A battery-driven glass lifter needs a cover over its front body, to keep rain and dust off batteries, pumps and drive. It stands outdoors for years and is taken off for service by drawing it forward.

Sizes in mm from the ground under the front axle; x rearward, y from the middle, z up.

- Frame sides: outer faces at y ±238. Their upper edge climbs 5° rearward, from z 321 at x 0 to z 342 at x 240, then runs level at z 336.
- Fixing points, both sides, M6: (x 205, z 327), (692, 352), (692, 496).
- Tyres: inner faces at y ±255, radius 205.
- To be covered: a motor up to z 620 at x 563 to 677, y −188 to −74; tanks up to z 634 at x 405 to 485, within y ±85.
- A 65 cylinder with a pipe ahead of it stands through the top and swings between x 505 and 650.
- Deck behind: from x 686, at z 762. Within y ±50 it is cut away for the mast, whose front is at x 700 there and leans back. Between its sides the mast's front is open up to z 804, and hoses rise into it from under the hood.
- Rear box under the deck, with side covers. Ahead of each cover a steel band laps the hood's rear edge from x 675 and shares the screws at x 692. The bands' inner faces are at y ±241.4 at z 352 and ±237.7 at z 496.
- 150 a year.

This is a large, lightly loaded skin in sunlight. ASA stands up to weather without paint, and vacuum forming needs only a one-sided tool, which suits 150 a year. The finished wall is 2.5 mm.

The sides lean in 1.5° so that the part leaves the tool. Outside they are 242.5 mm from the middle at the lower edge. Inside, that leaves 240 there and just over 238 at the top of the frame sides. That is less than 0.1 mm a side, finer than forming or welding holds, so where they touch, the hood's thin sides must spring out over the frame. The arches by the wheels stand 5 mm further out and still clear the tyres by 7.5 mm.

The crown is cambered, with a channel 90 mm wide and 10 deep that stiffens the thin top. A 76 mm slot gives the cylinder 5.5 mm a side. It is open to the rear edge, so the hood can be drawn forward past the cylinder. Slot, 7 mm screw holes and 5.5 mm stud holes are cut after forming.

By itself the hood doesn't keep the rain out. The slot is open round the cylinder from x 497 to the rear edge, and the top ends 4 mm short of the deck and nearly 20 mm short of the mast. Rubber must close both gaps, and the robot isn't to stand in the rain without it.

The cylinder's designer is asked for a gaiter, clamped at z 800 round the cylinder and, in a neck of its own, round the pipe. The cylinder swings 54 mm there, so the gaiter needs 60 mm of slack. Ten M5 press studs, at most 57 mm apart, button it to the crown along the slot's front and sides. Those at the sides stand 75 mm from the middle, where the crown is smooth beside the channel. The crown falls forward, so water doesn't run in under this edge.

Behind the slot the gaiter runs on over the hoses to the mast's sides and, above z 804, to its front, which lies 5 mm behind the sides' edges. Water that runs down the mast would get in between studs, so there the gaiter is bedded in sealant and screwed down under steel strips. The mast's designer is asked for tapped M5 holes for them. The screws must end flush inside, where the hoses run.

The deck's designer is asked for a rubber strip along the front edge on each side of the mast, which laps the hood by 20 mm. It is glued to the deck, notched round the lamp and the battery gauge, whose rims begin at x 693, and glued to the gaiter where they meet. The rearmost studs stand at x 647, clear of the strip. To draw the hood off, only the studs on the crown are undone.

CAD program (build123d, mm):

```python
"""Hood, in its own frame: the origin is 247 above the ground under the front axle, x runs rearward along the lower edge, which climbs 5 degrees, and z is square to that edge."""

import functools
import math
from build123d import *

BULKHEAD_X, BULKHEAD_T = 725, 10
BOX_X = BULKHEAD_X + BULKHEAD_T
BOX_Z0 = 285
BOX_KNEE = 588
BOX_Z1 = 762
BOX_HALF, BOX_LEAN = 243.2, 29.5
TAIL_T = 6
DECK_T = 8
BOX_FLOOR, DECK_Z = BOX_Z0 + TAIL_T, BOX_Z1 - DECK_T
RAIL_H = 40
BAND_SCREW_X, BAND_SCREW_Z = 692, (352, 496)
TAB_ROOT = 15
SLANT_SCREW, TOP_SCREW_X = (BOX_X + TAB_ROOT, 665), (777, 935, 1093)
RAIL_X, RAIL_PITCH, RAIL_Z = 894, 121, BOX_FLOOR + RAIL_H / 2 + 0.1
HOOD_WALL, HOOD_HALF = 2.5, 242.5
HOOD_DRAFT = 1.5  # the hood's sides, and the covers that lap them, lean in for the forming tool
HOOD_RAKE, HOOD_EDGE_Z, HOOD_TAIL = 5, 247, 724
CROWN_AT, CROWN_R, CROWN_CAMBER = (990, -1145), 1928, 1500
CREASE_AT, CREASE_R, CREASE_HALF, SHOULDER_LEAN = (663, -499), 1084, 235, 30
NOSE_AT, NOSE_R = (90, 225), 320
HUMP_AT, HUMP_R, HUMP_PROUD, VALLEY_R = (4, 198), 220, 5, 4
CHANNEL_W, CHANNEL_DEPTH = 90, 10
RIDGE_R, HOOD_BLEND = 30, 14
SLOT_X, SLOT_W, SLOT_R = 535, 76, 20
STUD_HOLE = 5.5
GAITER_STUDS = [*((517, y) for y in (-28, 28)), *((x, hand * 75) for x in (517, 574, 631, 688) for hand in (-1, 1))]  # M5 press studs button the gaiter to the crown, round the slot
HOOD_SCREW = (205, 327)
UP = (Align.CENTER, Align.CENTER, Align.MIN)
CUT = Mode.SUBTRACT


def sin(angle):
    return math.sin(math.radians(angle))


def cos(angle):
    return math.cos(math.radians(angle))


def tan(angle):
    return math.tan(math.radians(angle))


def box_half(z):
    """Half the rear box's width, inside its covers."""
    return BOX_HALF - (min(z, BOX_KNEE) - BOX_Z0) * tan(HOOD_DRAFT) - max(z - BOX_KNEE, 0) * tan(BOX_LEAN)


DECK_HALF = box_half(BOX_Z1) - 0.2
TOP_SCREW_Z = DECK_Z + ((box_half(DECK_Z) - DECK_HALF) * sin(BOX_LEAN) - TAB_ROOT) * cos(BOX_LEAN)
NEAR = Rot(90, 0, 0)
FAR = Rot(-90, 0, 0)
DOWN = Rot(180, 0, 0)


def xz(point, y=0):
    return Pos(point[0], y, point[1])


def both(point, y):
    """Facing outward on the near and on the far side."""
    return [xz(point, -y) * NEAR, xz(point, y) * FAR]


def wall(x, z, hand, out=0):
    """On the inside of the rear box's near (-1) or far (1) cover, facing outward."""
    return Pos(x, hand * box_half(z), z) * Rot(-hand * (90 - (BOX_LEAN if z > BOX_KNEE else HOOD_DRAFT)), 0, 0) * Pos(0, 0, out)


HOOD = Pos(0, 0, HOOD_EDGE_Z) * Rot(0, -HOOD_RAKE, 0)


def patch(x0, x1, y0, y1, radius=0, mode=Mode.ADD):
    with Locations(((x0 + x1) / 2, (y0 + y1) / 2)):
        RectangleRounded(x1 - x0, y1 - y0, radius, mode=mode) if radius else Rectangle(x1 - x0, y1 - y0, mode=mode)


def contour(*corners, mode=Mode.ADD):
    """A polygon of corners (x, y) or (x, y, radius)."""
    face = Face(Wire.make_polygon([corner[:2] for corner in corners]))
    for x, y, radius in (corner for corner in corners if len(corner) == 3):
        face = face.fillet_2d(radius, [face.vertices().sort_by_distance((x, y, 0))[0]])
    add(face, mode=mode)


def barrel_of(diameter, z0, z1, mode=Mode.ADD):
    with Locations((0, 0, z0)):
        Cylinder(diameter / 2, z1 - z0, align=UP, mode=mode)


def block(x0, x1, y0, y1, z0, z1, mode=Mode.ADD):
    with Locations((x0, y0, z0)):
        Box(x1 - x0, y1 - y0, z1 - z0, align=Align.MIN, mode=mode)


def drilled(places, diameter, depth, point=False):
    """Holes that go down from each place; a blind one ends in the drill's point."""
    with Locations(*places):
        barrel_of(diameter, -depth, 0, CUT)
        if point:
            with Locations(Pos(0, 0, -depth) * DOWN):
                Cone(diameter / 2, 0, diameter / 2 / tan(59), align=UP, mode=CUT)


def cover_screws(hand, out):
    """The band's two, then the cover's."""
    return [wall(x, z, hand, out) for x, z in (*((BAND_SCREW_X, z) for z in BAND_SCREW_Z), SLANT_SCREW, *((RAIL_X + k * RAIL_PITCH, RAIL_Z) for k in (-1, 0, 1)), *((x, TOP_SCREW_Z) for x in TOP_SCREW_X))]


@functools.cache
def hood_form(inset):
    """The hood as a solid, so far inside its outer skin, and a little longer than it is trimmed."""
    def spoke(centre):
        return Plane((centre[0], 0, centre[1]), x_dir=(0, 1, 0), z_dir=(cos(10), 0, -sin(10)))

    def drafted(outside):
        half = outside - inset / cos(HOOD_DRAFT)
        with BuildSketch(Plane(HOOD * Plane.YZ.offset(-400).location)) as section:
            contour(*((hand * (half - z * tan(HOOD_DRAFT)), z) for hand, z in ((-1, -15), (1, -15), (1, 700), (-1, 700))))
        extrude(section.sketch, amount=400 + HOOD_TAIL + 10, mode=Mode.INTERSECT)

    blend = HOOD_BLEND - inset
    with BuildPart() as hump:  # the arches behind the wheels
        with Locations(xz(HUMP_AT) * NEAR * Rot(0, 0, -90)):
            Cylinder(HUMP_R - inset, 600)
        drafted(HOOD_HALF + HUMP_PROUD)
        fillet([e for e in hump.edges() if e.geom_type == GeomType.ELLIPSE], blend)
    with BuildPart() as form:
        with BuildSketch(spoke(CREASE_AT)):  # shoulders
            flank = [(CREASE_HALF - inset / cos(SHOULDER_LEAN) - rise * tan(SHOULDER_LEAN), CREASE_R + rise) for rise in (-40, 250)]
            contour((flank[0][0], 500), *flank, *((-y, r) for y, r in flank[::-1]), (-flank[0][0], 500))
        revolve(axis=Axis((CREASE_AT[0], 0, CREASE_AT[1]), (0, -1, 0)), revolution_arc=80)
        with BuildSketch(spoke(CROWN_AT)) as crown:  # cambered top with its channel
            with Locations((0, CROWN_R - CROWN_CAMBER)):
                Circle(CROWN_CAMBER - inset)
            patch(-300, 300, CROWN_R - 900, CROWN_R + 100, mode=Mode.INTERSECT)
            floor, half = CROWN_R - CHANNEL_DEPTH - inset, CHANNEL_W / 2 + inset * tan(20)
            contour((-half, floor), (half, floor), (half + 40 / tan(40), floor + 40), (-half - 40 / tan(40), floor + 40), mode=CUT)
            fillet([v for v in crown.vertices() if abs(v.X) < CHANNEL_W and v.Y > floor + 1], blend)
            fillet([v for v in crown.vertices() if abs(v.X) < CHANNEL_W and abs(v.Y - floor) < 0.01], HOOD_BLEND + inset)
        revolve(axis=Axis((CROWN_AT[0], 0, CROWN_AT[1]), (0, -1, 0)), revolution_arc=70, mode=Mode.INTERSECT)
        drafted(HOOD_HALF)
        with BuildSketch(Plane.XZ):  # nose
            with Locations(NOSE_AT):
                Circle(NOSE_R - inset)
            patch(NOSE_AT[0] - 200, 900, 0, 900)
        extrude(amount=300, both=True, mode=Mode.INTERSECT)
        fillet([e for e in form.edges() if 100 < abs(e.center().Y) < 200 and (e @ 1 - e @ 0).length > 700], RIDGE_R - inset)
        fillet([e for e in form.edges() if abs(e.center().Y) > 225 and (e @ 1 - e @ 0).length > 500 and e.geom_type != GeomType.LINE], RIDGE_R - inset)
        nose = next(f for f in form.faces().filter_by(GeomType.CYLINDER) if abs(f.radius - NOSE_R + inset) < 0.01)
        fillet([e for e in nose.edges() if (HOOD.inverse() * Pos(e.center())).position.Z > -10], blend)
        add(hump.part)
        valley = [e for e in form.edges(Select.NEW) if (HOOD.inverse() * Pos(e.center())).position.Z > -14]
        fillet(valley, VALLEY_R + inset)
    return HOOD.inverse() * form.part


def hood_holes():
    """In the hood's own frame, facing outward."""
    places = [*both(HOOD_SCREW, HOOD_HALF), *(place for hand in (-1, 1) for place in cover_screws(hand, 1)[:2])]
    return [HOOD.inverse() * place for place in places]


with BuildPart() as hood:
    add(hood_form(0))
    add(hood_form(HOOD_WALL), mode=CUT)
    block(-400, HOOD_TAIL, -300, 300, 0, 700, Mode.INTERSECT)
    with BuildSketch(Plane.XY.offset(350)):
        patch(SLOT_X, HOOD_TAIL + 50, -SLOT_W / 2, SLOT_W / 2, SLOT_R)
        with Locations(*GAITER_STUDS):
            Circle(STUD_HOLE / 2)
    extrude(amount=200, mode=CUT)
    drilled(hood_holes(), 7, 8)

result = hood.part
```
